Design the back of a 9.4 kg tabletop video monitor that gives off 65 W. People lift the set by this part, 46 N a hand. Datum: x from centreline, y back from the set's front, z up from the desk, in mm.

- Front housing: rim at y 97, 368 wide, top z 310, with an inner step 1.5 wide and 5.3 deep. Its floor tray, 335 narrowing to 329 wide, ends at y 285. Two feet, 173 to 184 either side of the centreline and up to z 10, run back past the rim to y 109.
- Fixing points for 4 × 16 screws: (±174.5, 275) at y 22; (±178, 6) at y 109; (±140, 10.2) at y 285.
- Tube's socket board: 84 square, centre z 162.5, rear y 348.6.
- Main board: 1.6 thick, side edges x ±140 from y 130 back to its rear edge at y 283, underside z 16.2 falling to 14.7 there. A slot in the rear edge, 11.4 wide and 11 deep, lies at x −103, near the 300 g flyback transformer. This part holds the board down and sideways; the socket panel pushes it onto its front stops.
- Socket panel: rear face y 284, screw points (−71, 60) and (125, 50). It must be pushed forward with over 1.6 N while its position varies by 0.5.
- Access: sockets x −54 to 41, z 23 to 52; inlet 23.5 × 31 at (100, 46).
- No opening for a 12 mm finger; V-0; depth limit y 418.
- 30,000 a year, no side actions.

With no side actions allowed, the walls taper rearward and the mould parts along y. Flame-retardant ABS, 3 mm thick, suits the V-0 demand and the volume.

Only the tube's neck needs the full depth. The main back stops at y = 288, and a tapered bulge runs on to y = 370, leaving room for plugs below it. Its slanted sides let the two mould halves meet through 32 vent slots, 2.5 mm high at their narrowest. Another 25 slots open in the step of the top deck.

The socket panel is held on two tabs, 12 × 3 mm, with the screws 40 mm out. At 2.9 N/mm each, 0.7 mm of preload would give 4 N, but only 1.2 N after a 0.5 mm shift, short of the 1.6 N asked. So the tabs' bosses stand 2.2 mm proud, across a 1 mm gap, for 1.2 mm of preload: that gives 7 N, and 4.1 N after the shift, so 2 N is left even if the ABS relaxes by half.

A 1.7 mm lip enters the front housing's step. The grips are open to the back and 14 mm deep, a fingertip hold. The top screws sit in long wells that start in the grips, so they need a 270 mm blade.

CAD program (FreeCAD, mm):

```python
"""Rear cover."""

import FreeCAD as App
import Part
from FreeCAD import Vector
from math import copysign

WIDTH, HEIGHT, DEPTH, SEAM, BACK = 368, 310, 370, 97, 288
WALL, CORNER, DRAFT = 3, 4, 0.01  # DRAFT: mm a side for each mm along the draw
HALF, SKIRT_Z, FLOOR_Z = WIDTH / 2, 2, 11
LIP, LIP_Z, LIP_RAMP = 5, 24, 2.5
SEAM_FOOT = (92, 109)
TRAY_END = BACK - WALL
DECK_Y, DECK_Z, DECK_FALL, DECK_HALF = 171, 290, 0.025, (146, 159.5)
COVER_FALL, COVER_TAPER = 6.5, 2
BULGE_HALF, BULGE_Z = (147, 62), (82, 105)  # at its root and its end
GRIP_Y, GRIP_X, GRIP_FRONT, GRIP_REAR = 128, 169, (263, 288), (260, 294.5)
REBATE_Y, REBATE_X, REBATE_Z = SEAM_FOOT[1] + 4.5, (171, 168), (12, 26)
VENT_Z, VENT_PITCH, VENT_ROWS, VENT_H = 122, 20, 8, 2.5  # too narrow for a 4 mm test pin
TUBE_Z = 162.5
NECK_END = 330
RAIL_Z = 17.5
BOARD_T = 1.6
BOARD_HALF = 140
HOOK_PLAY = 0.4
RUNNER_X = 137.5
RUNNER_Y = 150
RUNNER_Z = 34
JAW_X = (-120, -86)
WEDGE_X = -103
SOCKET_BOARD = 84
PANEL_T = 1
PANEL_FLOAT, TAB_L, TAB_W, TAB_GAP = 1, 40, 12, 1.2  # the bracket floats on two springy tabs of the cover
TAB_PRELOAD = 1.2  # the bracket bends the tabs out by this much, to keep the board on its front stops; 0.7 would push too weakly after a 0.5 shift
PANEL_BACK = TRAY_END - PANEL_FLOAT
BOARD_REAR = PANEL_BACK - PANEL_T  # the board's edge bears on the bracket, which spares the jacks' solder
BNC_X = (35, 11)
PHONO_X = -42
JACK_Z = 38
INLET_AT, INLET_HOLE = (100, 46), (20, 27.5)  # panel cut-out of a snap-in IEC 60320 C14 inlet
CLEAR = 4.5
WELL_Y = 22
WELL_D = 8.2
WELL_WALL = 2.5
TOP_SCREWS = [(s * 174.5, 275) for s in (-1, 1)]
FOOT_SCREWS = [(s * 178, 6) for s in (-1, 1)]
RAIL_SCREWS = [(s * BOARD_HALF, 10.2) for s in (-1, 1)]
PANEL_SCREWS = [(-71, 60), (125, 50)]


def floor(y):
    """Height of the cabinet's floor, which falls to the back by its draft."""
    return FLOOR_Z - DRAFT * y


def rail(y):
    return RAIL_Z - DRAFT * y


def taper(*ends, r=0):
    """A drafted body between two upright rectangles (y, x0, x1, z0, z1), with corners of radius r."""
    (y, x0, x1, z0, z1), (y2, u0, u1, w0, w1) = sorted((y, *sorted((a, b)), c, d) for y, a, b, c, d in ends)
    body = Part.makeWedge(x0, y, z0, w0, u0, x1, y2, z1, w1, u1)
    return body.makeFillet(r, [e for e in body.Edges if e.BoundBox.YLength > 0.01]) if r else body


def round_end(body, r):
    """Fillet the edges of the body's rear face."""
    return body.makeFillet(r, max(body.Faces, key=lambda f: f.CenterOfMass.y).Edges)


def rib(x, z, w, h, root, tip, r=0, draft=DRAFT):
    """A rib or core along y, w x h at its tip and drafted toward its root."""
    g = draft * abs(tip - root)
    return taper(*((y, x - w / 2 - e, x + w / 2 + e, z - h / 2 - e, z + h / 2 + e) for y, e in ((root, g), (tip, 0))), r=r)


def post(x, z, d, root, tip, draft=DRAFT):
    """A boss, pin or hole along y, d across at its tip."""
    length, start, along = abs(tip - root), Vector(x, root, z), Vector(0, copysign(1, tip - root), 0)
    if draft:
        return Part.makeCone(d / 2 + draft * length, d / 2, length, start, along)
    return Part.makeCylinder(d / 2, length, start, along)


def lip_seat(play):
    """The rebate inside the cabinet's rim; less its play, the cover's lip. Its lower ends are ramps that lift the cover into place."""
    e = WALL / 2 + play
    return taper(
        *(
            (y, e - g - HALF, HALF - e + g, LIP_Z + e + up, HEIGHT - e + g)
            for y, g, up in ((SEAM, DRAFT * LIP, 0), (SEAM - LIP - 0.3 + play, 0, LIP_RAMP))
        ),
        r=2.5 - play,
    )


def cover_body(t):
    """The cover's outside (t = 0), or the room inside a wall of t, which is open below."""
    def along(y, ends, y0=SEAM, y1=BACK):
        return ends[0] + (ends[1] - ends[0]) * (y - y0) / (y1 - y0)

    def shell_row(y):
        half = HALF - 0.5 - t - along(y, (0, COVER_TAPER))
        return y, -half, half, along(y, (-12, -8) if t else (SKIRT_Z, 5.5)), HEIGHT - 0.5 - t - along(y, (0, COVER_FALL))

    def bulge_row(y):
        half = along(y, BULGE_HALF, BACK, DEPTH) - 1.4 * t
        return y, -half, half, along(y, BULGE_Z, BACK, DEPTH) + t, DECK_Z - DECK_FALL * (y - DECK_Y) - t

    deck = taper(*((y, -half - t, half + t, bulge_row(y)[4], HEIGHT + 5) for y, half in zip((DECK_Y - t, BACK), DECK_HALF)))
    bulge = round_end(taper(bulge_row(BACK - t - 0.1), bulge_row(DEPTH - t)), 1 if t else 3)
    shell = round_end(taper(shell_row(SEAM - 2 * t), shell_row(BACK - t), r=CORNER - t), 0.5 if t else 2.5)
    body = shell.cut(deck).fuse(bulge)
    for s in (-1, 1):
        grip = taper(
            (GRIP_Y - t, s * (GRIP_X - t), s * 200, GRIP_FRONT[0] - t, GRIP_FRONT[1] + t),
            (BACK, s * (GRIP_X - t - 1.6), s * 200, GRIP_REAR[0] - t, GRIP_REAR[1] + t),
            r=1 + t,
        )
        rebate = taper(
            *(
                (y, s * (along(y, REBATE_X) - t), s * 200, -20, along(y, REBATE_Z) + t)
                for y in (SEAM - 2 * t if t else REBATE_Y, BACK)
            )
        )
        body = body.cut(grip).cut(rebate)
    return body


def board_holders():
    """Ribs in the cover, each with a lead-in, that take the board's edges"""
    def above(y):
        return rail(y) + BOARD_T + HOOK_PLAY

    # Runners, on shelves from the side walls, hold both edges down
    for s in (-1, 1):
        rows = [(y, 0.65 + DRAFT * (y - RUNNER_Y), up) for y, up in ((RUNNER_Y, 3), (RUNNER_Y + 15, 0), (TRAY_END, 0))]
        for ends in zip(rows, rows[1:]):
            yield taper(*((y, s * (RUNNER_X - half), s * (RUNNER_X + half), above(y) + up, RUNNER_Z + half) for y, half, up in ends))
        yield taper(*((y, s * RUNNER_X, s * (HALF - WALL - DRAFT * (y - SEAM)), RUNNER_Z - half, RUNNER_Z + half) for y, half, _ in rows[::2]))
    # Jaws grip the rear edge by the flyback, and a wedge in a slot holds it sideways
    y, z = BOARD_REAR - 7, rail(BOARD_REAR)
    for x in JAW_X:
        yield taper((TRAY_END, x - 1.1, x + 1.1, z + BOARD_T, z + 10), (y, x - 1, x + 1, z + BOARD_T + 1.4, z + 9))
        yield taper((TRAY_END, x - 1.1, x + 1.1, z - 5.5, z), (y, x - 1, x + 1, z - 5, z - 1.4))
    yield taper((TRAY_END, WEDGE_X - 6, WEDGE_X + 6, z - 0.7, z + 2.3), (y - 2, WEDGE_X - 2, WEDGE_X + 2, z - 0.5, z + 2.1))


def panel_openings():
    """Cutters for the openings in the back wall."""
    depth = WALL + PANEL_FLOAT + TAB_PRELOAD
    for x, z in RAIL_SCREWS + PANEL_SCREWS:
        yield post(x, z, CLEAR, BACK, BACK - depth, 0)
    for x, z in PANEL_SCREWS:
        s, h = copysign(1, x), TAB_W / 2
        root, tip, end = x + s * TAB_L, x - s * h, x - s * (h + TAB_GAP)
        points = [Vector(u, BACK, w) for u, w in (
            (root, z + h + TAB_GAP), (end, z + h + TAB_GAP), (end, z - h - TAB_GAP), (root, z - h - TAB_GAP),
            (root, z - h), (tip, z - h), (tip, z + h), (root, z + h),
        )]
        yield Part.Face(Part.makePolygon(points + points[:1])).extrude(Vector(0, -depth, 0))
    for (x, z), w, h in (
        (((BNC_X[0] + PHONO_X) / 2 - 2, JACK_Z), 106, 38),
        (INLET_AT, INLET_HOLE[0] + 5, INLET_HOLE[1] + 5),
    ):
        yield rib(x, z, w, h, BACK, BACK - depth, r=3, draft=0)


def deck_slot(length, d):
    """Cutter for an upright slot in the middle of the deck's step."""
    r, z0, z1 = d / 2, DECK_Z + 6 - (length - d) / 2, DECK_Z + 6 + (length - d) / 2
    a, b = Vector(-r, DECK_Y, z0), Vector(-r, DECK_Y, z1)
    c, e = Vector(r, DECK_Y, z1), Vector(r, DECK_Y, z0)
    outline = [
        Part.LineSegment(a, b),
        Part.Arc(b, Vector(0, DECK_Y, z1 + r), c),
        Part.LineSegment(c, e),
        Part.Arc(e, Vector(0, DECK_Y, z0 - r), a),
    ]
    return Part.Face(Part.Wire([g.toShape() for g in outline])).extrude(Vector(0, -WALL, 0))


def make_rear_cover():
    cover = cover_body(0).fuse(lip_seat(0.3)).cut(cover_body(WALL))
    # The lower corners are notched over the cabinet's feet
    cover = cover.cut([
        taper(*((y, s * (REBATE_X[0] + e), s * 200, -20, floor(SEAM) + 0.4 - e) for y, e in ((SEAM, 0), (SEAM_FOOT[1], 0.1))))
        for s in (-1, 1)
    ])
    # Screw wells run forward from the grips
    cover = cover.fuse([
        part
        for x, z in TOP_SCREWS
        for part in (
            post(x - copysign(0.6, x), z, 12, GRIP_Y - 1, WELL_Y),
            rib(x + copysign(4.5, x), z, 4, 8, GRIP_Y - 1, SEAM - LIP),
        )
    ])
    cover = cover.cut([post(x, z, WELL_D, GRIP_Y, WELL_Y + WELL_WALL) for x, z in TOP_SCREWS])
    cover = cover.cut([
        post(x, z, CLEAR, y0, y1, 0)
        for screws, y0, y1 in ((TOP_SCREWS, WELL_Y, WELL_Y + WELL_WALL), (FOOT_SCREWS, SEAM_FOOT[1], REBATE_Y))
        for x, z in screws
    ])
    # Openings for screws, jacks and inlet, and slots round the bracket's tabs
    cover = cover.fuse([post(x, z, 8, TRAY_END, PANEL_BACK - TAB_PRELOAD) for x, z in PANEL_SCREWS])
    cover = cover.cut(list(panel_openings()))
    # Vents in the bulge and in the step of the deck
    cover = cover.cut([
        rib(s * x, VENT_Z + row * VENT_PITCH, 32, VENT_H, y + 52, y)
        for row in range(VENT_ROWS)
        for s in (-1, 1)
        for x, y in ((123, BACK), (85, BACK + 36))
    ])
    slot = deck_slot(9, 3)
    cover = cover.cut([slot.translated(Vector(10 * i, 0, 0)) for i in range(-12, 13)])
    # Two walls screen the socket board from the vents
    cover = cover.fuse([
        rib(s * (SOCKET_BOARD / 2 + 6), TUBE_Z, 1.4, SOCKET_BOARD + 16, DEPTH - WALL, NECK_END - 10) for s in (-1, 1)
    ])
    return cover.fuse(list(board_holders())).removeSplitter()


result = make_rear_cover()
Part.show(result)
```
